This block drives a stage's table. Origin: mid-block on the screw axis, z up.

- **Table:** at z 18, four M6 on a 46 mm square.
- **Screw:** 15 mm, right-hand, 10 mm lead, 3.175 mm balls on a 15.75 mm circle, 2.5 turns; 3,240 N.
- **Ball return:** 6.3 mm legs at x, y (−13.4, 7.9) and (13.4, −7.9), joined by a 6.4 mm wide foot between z −14 and −11.2. Its lid below is 38 × 27 × 3 mm, with 5 mm corners, a 0.5 mm chamfer round its upper face, and M3 at (12, 8.5) and (−12, −8.5).
- **Rail:** walls y ±30.5, floor z −18. 6 mm balls at y ±29.5, z 1 and −11, 45°, the upper rows holding down, up to 2.2 kN a row, returning at y ±17.5.
- **End caps:** at x ±40.5, M3 at y ±23.5, z −5; 2.9 mm spigots at y ±9, z −13.
- **Side seals:** against y ±27.2, from z 9 to 16.2.
- **Switch flag:** M2 at y ±24.

Ball tracks need a hard skin, and a block full of threads needs a tough core. That points to 16MnCr5, milled, case hardened 0.8 mm deep and then ground. The tapped holes are masked from the carbon, or the case would run right through their threads and make them brittle.

The screw's groove is cut straight into the block, which saves a separate nut and its seat. Only the middle 36 mm of the bore is grooved, at 16.4 mm diameter. Both ends open to 20 mm and hold grease.

The guide raceways are 6.2 mm arcs, and the return holes are 6.4 mm for the 6 mm balls. The mouths of both are chamfered, since the balls enter there.

The underside lies at z −17, 1 mm above the rail's floor. The lid's pocket has a 0.5 mm radius round its floor for the quench, and leaves 1.9 mm of steel to the lower return holes.

On top, two cross slots 2.5 mm deep take the switch flag below the table. The side seals stand 0.7 mm above the slots' floor, so the flag needs a 1 mm step up to pass over them.

CAD program (build123d, mm):

```python
"""Nut block."""

from functools import cache
from math import atan, atan2, copysign, cos, degrees, hypot, pi, radians, sin, sqrt, tan
from build123d import *

EDGE, SMALL_EDGE = 0.5, 0.3  # edge breaks and lead-in chamfers
TAPS = {2: (0.4, 1.6), 2.6: (0.45, 2.15), 3: (0.5, 2.5), 4: (0.7, 3.3), 6: (1, 5)}  # pitch and core drill
BALL_D, RACE_D, ROW_Y, ROW_Z = 6, 6.2, 29.5, (1, -11)
CONTACT, PRELOAD = radians(45), 0.002  # nominal contact angle of all balls; squeeze at each contact of a guide ball, set by the grade of ball
RACE_SHIFT = ((RACE_D - BALL_D) / 2 + PRELOAD) * cos(CONTACT)  # each groove lies off its row, across and in height
TURN_R = 6
WAY_D = 6.4
TURN_Y, WAY_Y, ROW_MID = ROW_Y - TURN_R, ROW_Y - 2 * TURN_R, sum(ROW_Z) / 2
BLOCK_L, BLOCK_W, BLOCK_TOP = 81, 54.4, 18
BELLY_W, BELLY_TOP, BLOCK_BOTTOM, BELLY_CHAMFER = 57.4, 9, -17, 1
BAND_W, BAND_DEPTH = 21, 1
TABLE_SQUARE, TABLE_M, TABLE_DEPTH = 46, 6, 12  # the table's face: 4 x M6 on 46 x 46
SLOT_W, SLOT_DEPTH, SLOT_Y = 11, 2.5, 14
FLAG_Y, FLAG_M, FLAG_DEPTH = 24, 2, 5
CAP_M = 3
CAP_TAP_DEPTH = 8.5
SPIGOT_Y = 9
SPIGOT_Z = -13
SPIGOT_HOLE_D = 3
SPIGOT_HOLE_DEPTH = 3.5
LEAD = 10
PITCH_D = 15.75
NUT_BALL_D = 3.175
GROOVE_R, GROOVE_FLANK = 1.72, 30  # a Gothic arch with straight lips, thread-ground in the hard steel of screw and nut
GROOVE_PLAY = 0.002  # along the axis at each of a ball's four contacts, set by the grade of ball
NUT_BORE = 16.4
NUT_L = 36
NUT_RELIEF_D = 20
NUT_TURNS = 2.5
LEAD_ANGLE = degrees(atan(LEAD / (pi * PITCH_D)))
LIFT = 4.5  # the balls keep the lead angle this far down, until they are clear of the screw
LEG_X, LEG_Y = NUT_TURNS * LEAD / 2 + LIFT * tan(radians(LEAD_ANGLE)), PITCH_D / 2
LEG_HOLE_D = 6.5
DUCT_Z = -14
RETURN_TOP = -11.2
LID_L = 38
LID_W = 27
LID_R = 5
LID_PLAY = 0.1
LID_SCREW = (12, 8.5)
LID_TAP_DEPTH = 5.8
LID_CORNER = 0.5  # the pocket's floor is rounded for the quench, and the lid chamfered to clear it
GATE_ROOM_D, GATE_ROOM = 5, 0.6  # a relief at each end of the return's seat takes the stub of its gate
DUCT_L, DUCT_ANGLE = 2 * hypot(LEG_X, LEG_Y), -degrees(atan2(LEG_Y, LEG_X))
SIDES = (1, -1)
DOWN = (Align.CENTER, Align.CENTER, Align.MAX)


def both(half):
    """An outline that is symmetric about its upright axis, from its right half."""
    return [*half, *((-y, z) for y, z in reversed(half))]


def facing(x, y, z, way):
    """A place on a face whose normal is way."""
    return Plane((x, y, z), z_dir=way).location


def core_depth(size, depth):
    """How deep the core drill's full diameter goes under a thread of that depth."""
    return depth + 2 * TAPS[size][0]


def drilled(d, depth):
    """A blind hole with a 140 degree point, down from its mouth."""
    with BuildPart() as hole:
        with BuildSketch(Plane.XZ):
            Polygon((0, 0), (0, -depth - d / 2 * tan(radians(20))), (d / 2, -depth), (d / 2, 0), align=None)
        revolve(axis=Axis.Z)
    return hole.part


@cache
def tapped(size, depth):
    """A blind tapped hole with its core hole and chamfer, down from its mouth."""
    with BuildPart() as hole:
        add(drilled(TAPS[size][1], core_depth(size, depth)))
        Cylinder(size / 2, depth, align=DOWN)
        Cone(size / 2, size * 0.55, size * 0.05, align=DOWN)
    return hole.part


def lead_in(d):
    """The chamfer at the mouth of a hole or groove."""
    with BuildPart() as cone:
        Cone(d / 2 - SMALL_EDGE, d / 2 + SMALL_EDGE, 2 * SMALL_EDGE, align=DOWN)
    return cone.part


def race_centres(sign):
    """Centres of the four grooves: sign 1 in a block, -1 in the rail."""
    return [(s * (ROW_Y + sign * RACE_SHIFT), z + sign * RACE_SHIFT * (1 if z > ROW_MID else -1)) for s in SIDES for z in ROW_Z]


def flank_centre(sign):
    """Radius of the centres of the groove's two arcs, and how far each lies past its middle: sign 1 in the screw, -1 in the nut."""
    ball, spare = NUT_BALL_D / 2, GROOVE_R - NUT_BALL_D / 2
    slant = hypot(1, LEAD / (2 * pi * sqrt(PITCH_D / 2 * (PITCH_D / 2 - sign * ball * cos(CONTACT)))))  # a section along the axis cuts the groove askew
    return PITCH_D / 2 + sign * spare * cos(CONTACT), (spare - ball * (slant - 1)) * sin(CONTACT) - GROOVE_PLAY


def groove_turn(sign):
    """One turn of the ball groove about z, starting on +x."""
    (centre, past), flank = flank_centre(sign), radians(GROOVE_FLANK)
    root, out = (centre - sign * sqrt(GROOVE_R ** 2 - past ** 2), 0), centre + sign * 0.2
    (mid_r, mid_z), (r, z) = [(centre - sign * GROOVE_R * sin(angle), GROOVE_R * cos(angle) - past) for angle in (CONTACT, flank)]
    lip = z + abs(out - r) * tan(flank)
    with BuildSketch(Plane.XZ) as section:
        with BuildLine():
            for s in SIDES:
                ThreePointArc(root, (mid_r, s * mid_z), (r, s * z))
            Polyline((r, z), (out, lip), (out, -lip), (r, -z))
        make_face()
    return Solid.sweep(section.sketch.face(), Edge.make_helix(LEAD, LEAD, centre), is_frenet=True)


CAP_SCREWS = [(s * TURN_Y, ROW_MID) for s in SIDES]
SPIGOTS = [(s * SPIGOT_Y, SPIGOT_Z) for s in SIDES]
WAYS = [(s * WAY_Y, z) for s in SIDES for z in ROW_Z]
TABLE_HOLES = [(a * TABLE_SQUARE / 2, b * TABLE_SQUARE / 2) for a in SIDES for b in SIDES]
LEGS = [(-s * LEG_X, s * LEG_Y) for s in SIDES]
GATE_ROOMS = [(x + copysign((LEG_HOLE_D - GATE_ROOM_D) / 2 + GATE_ROOM, x), y) for x, y in LEGS]
LID_SCREWS = [(s * LID_SCREW[0], s * LID_SCREW[1]) for s in SIDES]


@cache
def block_body():
    """The block before its bore and ball return are cut: section, raceways, return holes, and the faces for table and caps."""
    w, b = BLOCK_W / 2, BELLY_W / 2
    with BuildPart() as body:
        with BuildSketch(Plane.YZ):
            Polygon(*both([(b - BELLY_CHAMFER, BLOCK_BOTTOM), (b, BLOCK_BOTTOM + BELLY_CHAMFER), (b, BELLY_TOP), (w, BELLY_TOP), (w, BLOCK_TOP - EDGE), (w - EDGE, BLOCK_TOP),
                           (BAND_W / 2, BLOCK_TOP), (BAND_W / 2, BLOCK_TOP - BAND_DEPTH)]), align=None)
            with Locations(*race_centres(1)):
                Circle(RACE_D / 2, mode=Mode.SUBTRACT)
            with Locations(*WAYS):
                Circle(WAY_D / 2, mode=Mode.SUBTRACT)
        extrude(amount=BLOCK_L / 2, both=True)
        with BuildSketch(Plane.XY.offset(BLOCK_TOP)):  # cross slots for a sensor flag
            for s in SIDES:
                SlotCenterPoint((0, s * w), (0, s * SLOT_Y), SLOT_W)
        extrude(amount=-SLOT_DEPTH, mode=Mode.SUBTRACT)
        with Locations(*[(x, y, BLOCK_TOP) for x, y in TABLE_HOLES]):
            add(tapped(TABLE_M, TABLE_DEPTH), mode=Mode.SUBTRACT)
        with Locations(*[(0, s * FLAG_Y, BLOCK_TOP - SLOT_DEPTH) for s in SIDES]):
            add(tapped(FLAG_M, FLAG_DEPTH), mode=Mode.SUBTRACT)
        for s in SIDES:
            with Locations(*[facing(s * BLOCK_L / 2, y, z, (s, 0, 0)) for y, z in CAP_SCREWS]):
                add(tapped(CAP_M, CAP_TAP_DEPTH), mode=Mode.SUBTRACT)
            with Locations(*[facing(s * BLOCK_L / 2, y, z, (s, 0, 0)) for y, z in SPIGOTS]):
                add(drilled(SPIGOT_HOLE_D, SPIGOT_HOLE_DEPTH), mode=Mode.SUBTRACT)
            for d, places in ((RACE_D, race_centres(1)), (WAY_D, WAYS)):  # the balls come in from the caps here
                with Locations(*[facing(s * BLOCK_L / 2, y, z, (s, 0, 0)) for y, z in places]):
                    add(lead_in(d), mode=Mode.SUBTRACT)
    return body.part


def lid_pocket():
    """The room for the lid in the nut block's underside."""
    with BuildPart() as pocket:
        with BuildSketch(Plane.XY.offset(BLOCK_BOTTOM)):
            RectangleRounded(LID_L + 2 * LID_PLAY, LID_W + 2 * LID_PLAY, LID_R + LID_PLAY)
        extrude(amount=DUCT_Z - BLOCK_BOTTOM)
        fillet(pocket.faces().sort_by(Axis.Z)[-1].edges(), LID_CORNER)
    return pocket.part


body, groove, pocket = block_body(), groove_turn(-1), lid_pocket()
with BuildPart() as block:
    add(body)
    with BuildSketch(Plane.XY):  # bore, with a grease room at each end
        Polygon(*both([(BLOCK_L / 2, 0), (BLOCK_L / 2, NUT_RELIEF_D / 2), (NUT_L / 2, NUT_RELIEF_D / 2), (NUT_L / 2, NUT_BORE / 2)]), align=None)
    revolve(axis=Axis.X, mode=Mode.SUBTRACT)
    with Locations(*[Plane((i * LEAD, 0, 0), x_dir=(0, 0, 1), z_dir=(1, 0, 0)).location for i in range(-3, 3)]):
        add(groove, mode=Mode.SUBTRACT)
    add(pocket, mode=Mode.SUBTRACT)
    with BuildSketch(Plane.XY.offset(DUCT_Z)):  # seat for the ball return
        SlotCenterToCenter(DUCT_L, LEG_HOLE_D, rotation=DUCT_ANGLE)
        with Locations(*GATE_ROOMS):
            Circle(GATE_ROOM_D / 2)
    extrude(amount=RETURN_TOP - DUCT_Z, mode=Mode.SUBTRACT)
    with Locations(*LEGS):
        Cylinder(LEG_HOLE_D / 2, -RETURN_TOP, align=DOWN, mode=Mode.SUBTRACT)
    with Locations(*[facing(x, y, DUCT_Z, (0, 0, -1)) for x, y in LID_SCREWS]):
        add(tapped(CAP_M, LID_TAP_DEPTH), mode=Mode.SUBTRACT)

result = block.part
```
